Design the bright red cover for the electronics of a 27 g toy quadcopter; 100,000 are needed a year. Measured from floor level midway between the four motor axes (x to the nose, z up), the frame offers a flat rim at z = 24.3 out to y = ±11.4, and two bosses with faces at y = ±11.7 on an axis at x = 2, z = 23.9, cored for 1.2 x 4 mm screws with heads 2.3 mm wide and 1 mm high. Four arms 4.4 mm wide leave on the diagonals, carrying lights on a board whose top is at z = 25.1. Inside, an aerial reaches z = 32.1 from x = -12 to 10, and fittings at the tail reach x = -24.3 and z = 29.4. Propellers sweep 54 mm circles about (±38, ±38) between z = 30 and 33. The cover goes on from above and takes the knocks when the toy lands on its back.

The cover needs seats, ribs and screw pads inside a thin curved skin. A vacuum-formed shell can't give those, so I mould it in ABS, which takes red paint well, with a 1 mm skin. All sides lean inward going up, so it leaves the mould vertically; only the two screw holes and the raised rings round them need slides. The lean also keeps the rear body over 4 mm from the blades.

The deck at z = 33 leaves 32.0 inside, just too low for the aerial, so a raised cockpit goes up to 37. Four arches, open at the bottom, let the cover drop over the arms. Their crowns, at 25.9 in front and 26.5 behind, leave 0.8 and 1.4 mm above the board for the lights.

Four ribs, 0.9 mm thick, stand on the frame's rim and carry knocks from above. Two inner pads meet the bosses at y = ±11.7. Under each screw head lies 1.1 mm of plastic, so 2.9 mm of the screw enters the boss, and a raised ring sinks the head flush.

The model, in CadQuery:

```python
"""Canopy."""

import math
import cadquery as cq

ARM_ANGLES = (315, 45, 135, 225)  # front right, front left, rear left, rear right
DRAFT = 1
TRAY_TOP = 24.3
CLEAR_D = 1.4
EYE_X, EYE_Z = 2, 23.9  # the canopy screws' axis
BOSS_OUT = 11.7
ARM_ROOT = 13
SKIN = 1
RIM_Z, RIM_TILT, KEEL_Z = 20, 2.3, 17.5
HULL = [(-11, 13.9, 10.4, 32.6, 32.9), (-4, 13.9, 10.6, 32.7, 33), (3, 13.7, 10.5, 32.3, 32.9), (9.5, 13.2, 9.9, 31, 31.9),
        (15, 11.9, 8.6, 28.9, 30.3), (20, 9.3, 6.4, 26.3, 28.1), (25, 5.8, 3.9, 23.4, 25.4), (30.5, 2.1, 1.6, 20.3, 22)]
FLANK = [(0, 0), (0.04, 0.25), (0.16, 0.48), (0.52, 0.68), (0.8, 0.82), (1, 0.94)]
PROW_X, PROW_RAKE, PROW_ANGLE, PROW_EDGE, PROW_BLEND = 29.6, 22, 58, 2.2, 1
COCKPIT = [(-14.5, 1.5, 32.2, 32.5), (-12, 2.6, 34.1, 34.5), (-8.3, 3.6, 35.7, 36.3), (-4, 4.3, 36.4, 37), (2, 4.5, 35.9, 36.6),
           (8.5, 4.1, 34.2, 35.1), (15, 3, 31.6, 32.4), (20, 1.8, 28.7, 29.2), (23.5, 0.9, 25.4, 25.7)]
COCKPIT_DEPTH, COCKPIT_FLARE = 5.5, 30
POD_SIDE = [(-1.6, KEEL_Z), (-8.6, 33.4), (-24.9, 33.4), (-27.6, KEEL_Z)]  # its slanted front is the step in the flank
POD_CORNERS, POD_EDGE = (1.8, 5.5), 1.4
POD_PLAN = [(1, 14.9), (-12, 15.6), (-29, 10.2)]
POD_LEAN = [(KEEL_Z - 1, 0), (25, 0.7), (35, 4.9)]  # z, how far the side has come in
FIN_SIDE = [(-7, 30), (-7, 36.4), (-21.6, 36), (-24, 30)]
FIN_HALF, FIN_DRAFT, FIN_CORNER, FIN_EDGE = 3.3, 14, 2.6, 0.6
FRONT_ARCH = [(-2.6, KEEL_Z), (-2.45, 24.4), (-0.2, 25.9), (2.6, 24.6), (4, KEEL_Z)]
REAR_ARCH = [(-2.6, KEEL_Z), (-2.45, 24.4), (0.6, 26.5), (3.2, 24.6), (5.6, KEEL_Z)]
EYE_D, EYE_OUT, EYE_SEAT, EYE_BORE = 4, 13.8, 12.8, 2.5
REST_XS, REST_T, REST_IN = (-7, 6.5), 0.9, 10.7  # ribs that stand on the tray's rim


def tan(degrees):
    return math.tan(math.radians(degrees))


def wedge(x0, x1, half, z0, z1, draft, datum=0):
    """A block about y = 0, half wide at height datum, that narrows upward by draft (degrees)."""
    a, b = (half - (z - datum) * tan(draft) for z in (z0, z1))
    return (
        cq.Workplane("YZ", origin=(x0, 0, 0))
        .polyline([(-a, z0), (a, z0), (b, z1), (-b, z1)])
        .close()
        .extrude(x1 - x0)
    )


def cheek_edges(part):
    """The outlines of a slab's two side faces."""
    return part.faces().filter(lambda f: abs(f.normalAt().y) > 0.8).edges()


def shrunk(rows, wall):
    """The rows of the room inside a lofted body: each size less the wall, measured square to the surface."""
    out = []
    for k, row in enumerate(rows):
        a, b = rows[max(k - 1, 0)], rows[min(k + 1, len(rows) - 1)]
        out.append((row[0], *(row[i] - wall * math.hypot(1, (b[i] - a[i]) / (b[0] - a[0])) for i in range(1, len(row)))))
    return out


def hull(wall=0.0):
    """The fore body: full flanks, a hollow under each shoulder, a crowned deck and a raked prow."""
    keel = KEEL_Z - wall
    sine, cosine = math.sin(math.radians(PROW_ANGLE)), math.cos(math.radians(PROW_ANGLE))
    radius = PROW_EDGE - wall
    plans = []
    for z in (keel - 1, keel + 21):
        tip = PROW_X - (z - KEEL_Z) * tan(PROW_RAKE) + PROW_EDGE * (1 / sine - 1) - 1.1 * wall / sine
        x, y = tip - radius * cosine**2 / sine, radius * cosine  # where the rounded edge meets the sides
        plans.append(
            cq.Workplane("XY", origin=(0, 0, z))
            .moveTo(tip - 50, -50 * tan(PROW_ANGLE))
            .lineTo(x, -y)
            .threePointArc((tip - radius / sine + radius, 0), (x, y))
            .lineTo(tip - 50, 50 * tan(PROW_ANGLE))
            .close()
            .val()
        )
    prow = cq.Workplane(obj=cq.Solid.makeLoft(plans, True))

    run = [0, 3.5, 6.8, 9.9, 12, 13.9, 15.6, 18.6, 22]  # the same spacing in every section keeps the loft fair
    spacing = run + [2 * run[-1] - v for v in run[-2::-1]]
    sections = []
    for x, foot, half, shoulder, crown in shrunk(HULL, wall):
        side = [(foot + (half - foot) * a, KEEL_Z + (shoulder - KEEL_Z) * b - wall * (b == 0)) for a, b in FLANK]
        side += [(0.86 * half, shoulder), (0.5 * half, shoulder + 0.7 * (crown - shoulder))]
        arch = [*side, (0, crown), *[(-y, z) for y, z in side[::-1]]]
        sections.append(cq.Workplane("YZ", origin=(x, 0, 0)).spline(arch, parameters=spacing).close().val())
    body = cq.Workplane(obj=cq.Solid.makeLoft(sections)).intersect(prow)
    if not wall:
        body = body.edges().filter(
            lambda e: e.Center().x > HULL[-3][0]
            and max(e.startPoint().z, e.endPoint().z) > KEEL_Z + 1
            and abs(e.startPoint().y - e.endPoint().y) > 0.5
        ).fillet(PROW_BLEND)
    return body


def cockpit(wall=0.0):
    """The raised cockpit: a crowned roof on flaring sides."""
    sections = []
    for x, half, edge, crown in shrunk(COCKPIT[1:-1] if wall else COCKPIT, wall):
        half += wall * tan(COCKPIT_FLARE)
        foot = (half + COCKPIT_DEPTH * tan(COCKPIT_FLARE), edge - COCKPIT_DEPTH)
        outline = (
            cq.Workplane("YZ", origin=(x, 0, 0))
            .moveTo(half, edge)
            .threePointArc((0, crown), (-half, edge))
            .lineTo(-foot[0], foot[1])
            .lineTo(*foot)
            .close()
            .val()
        )
        section = cq.Face.makeFromWires(outline)
        corners = cq.Workplane(obj=section).vertices(">Z").vals()
        sections.append(section.fillet2D(FIN_EDGE, corners).outerWire())
    return cq.Workplane(obj=cq.Solid.makeLoft(sections))


def side_slab(outline, corners, wall):
    """A side outline (foot, two top corners, foot) with its corners rounded, less the wall, drawn across the canopy."""
    side = cq.Workplane("XZ", origin=(0, 20, 0)).polyline(outline).close()
    if wall:
        side = side.offset2D(-wall)
    slab = side.extrude(40)
    for (x, z), radius in zip(outline[1:3], corners):
        slab = slab.edges(cq.selectors.NearestToPointSelector((x, 0, z))).fillet(radius - wall)
    return slab


def pod(wall=0.0):
    """The wider rear body."""
    (x0, _), front, rear, (x1, _) = POD_SIDE
    sunk = [(x0 + (x0 - front[0]) * 0.1, KEEL_Z - 0.1 * (front[1] - KEEL_Z)), front, rear, (x1 + (x1 - rear[0]) * 0.1, KEEL_Z - 0.1 * (rear[1] - KEEL_Z))]
    sections = []
    for z, lean in POD_LEAN:
        side = [(x, y - lean - wall * (1 + lean / 30)) for x, y in POD_PLAN]
        other = [(x, -y) for x, y in side]
        sections.append(
            cq.Workplane("XY", origin=(0, 0, z))
            .moveTo(*side[0])
            .threePointArc(side[1], side[2])
            .lineTo(*other[2])
            .threePointArc(other[1], other[0])
            .close()
            .val()
        )
    body = cq.Workplane(obj=cq.Solid.makeLoft(sections)).intersect(side_slab(sunk, POD_CORNERS, wall))
    return cheek_edges(body).filter(lambda e: e.Center().z > KEEL_Z + 1).fillet(max(POD_EDGE - wall, 0.4))


def fin(wall=0.0):
    """The spine behind the cockpit."""
    body = side_slab(FIN_SIDE, (FIN_CORNER / 2, FIN_CORNER), wall).intersect(
        wedge(-30, 0, FIN_HALF - wall, 29, 38, FIN_DRAFT, datum=FIN_SIDE[0][1])
    )
    if not wall:
        body = cheek_edges(body).filter(lambda e: e.Center().z > FIN_SIDE[0][1] + 0.5).fillet(FIN_EDGE)
    return body


def canopy_body(wall=0.0):
    """The canopy as a solid; with a wall, the room inside it."""
    return hull(wall).union(pod(wall)).union(cockpit(wall)).union(fin(wall))


def arches():
    """The openings for the four arms."""
    cut = cq.Workplane("XY")
    for angle in ARM_ANGLES:
        along = cq.Vector(math.cos(math.radians(angle)), math.sin(math.radians(angle)), 0)
        outline = FRONT_ARCH if along.x > 0 else REAR_ARCH
        way = 1 if along.x * along.y < 0 else -1
        points = [(way * s, z) for s, z in outline]
        cut = cut.union(
            cq.Workplane(cq.Plane(origin=along * ARM_ROOT, xDir=cq.Vector(-along.y, along.x, 0), normal=along))
            .moveTo(*points[0])
            .lineTo(*points[1])
            .threePointArc(points[2], points[3])
            .lineTo(*points[4])
            .close()
            .extrude(ARM_ROOT)
        )
    return cut


def eyes():
    """The raised rings round the two side screws."""
    ring = cq.Solid.makeCone(
        EYE_D / 2 + 0.05, EYE_D / 2, EYE_OUT - EYE_SEAT + 0.6,
        cq.Vector(EYE_X, EYE_SEAT - 0.6, EYE_Z), cq.Vector(0, 1, 0),
    )
    return cq.Workplane(obj=ring).edges(">Y").fillet(0.3).mirror("XZ", union=True)


def eye_holes():
    clear = cq.Workplane("XZ", origin=(EYE_X, BOSS_OUT, EYE_Z)).circle(CLEAR_D / 2).extrude(BOSS_OUT - EYE_SEAT)
    bore = cq.Workplane("XZ", origin=(EYE_X, EYE_SEAT, EYE_Z)).circle(EYE_BORE / 2).extrude(EYE_SEAT - EYE_OUT)
    return clear.union(bore).mirror("XZ", union=True)


def canopy_room():
    """The room inside the canopy, less four rest ribs and the two pads that the screws draw against the frame's bosses."""
    radius = EYE_D / 2 + 0.2
    dx, dz = radius * math.cos(math.radians(2)), radius * math.sin(math.radians(2))
    pads = (
        cq.Workplane("XZ", origin=(EYE_X, BOSS_OUT, EYE_Z))
        .moveTo(-dx, -dz)
        .threePointArc((0, -radius), (dx, -dz))
        .lineTo(EYE_D / 2 + 0.4, 5)
        .lineTo(-EYE_D / 2 - 0.4, 5)
        .close()
        .extrude(-3)
        .mirror("XZ", union=True)
    )
    room = canopy_body(SKIN).cut(pads)

    growth = 2 * 10 * tan(DRAFT / 2)
    rib = (
        cq.Workplane("XY", origin=(0, 0, TRAY_TOP))
        .rect(REST_T, 6)
        .workplane(offset=10)
        .rect(REST_T + growth, 6 + growth)
        .loft()
    )
    for x in REST_XS:
        for way in (-1, 1):
            room = room.cut(rib.translate((x, way * (REST_IN + 3), 0)))
    return room


RIM_PLANE = cq.Plane(origin=(0, 0, RIM_Z), xDir=(1, 0, -tan(RIM_TILT)), normal=(tan(RIM_TILT), 0, 1))


def make_canopy():
    above_rim = cq.Workplane(RIM_PLANE).rect(100, 60).extrude(40)
    return (
        canopy_body()
        .intersect(above_rim)
        .cut(canopy_room())
        .cut(arches())
        .union(eyes())
        .cut(eye_holes())
    )


result = make_canopy()
```
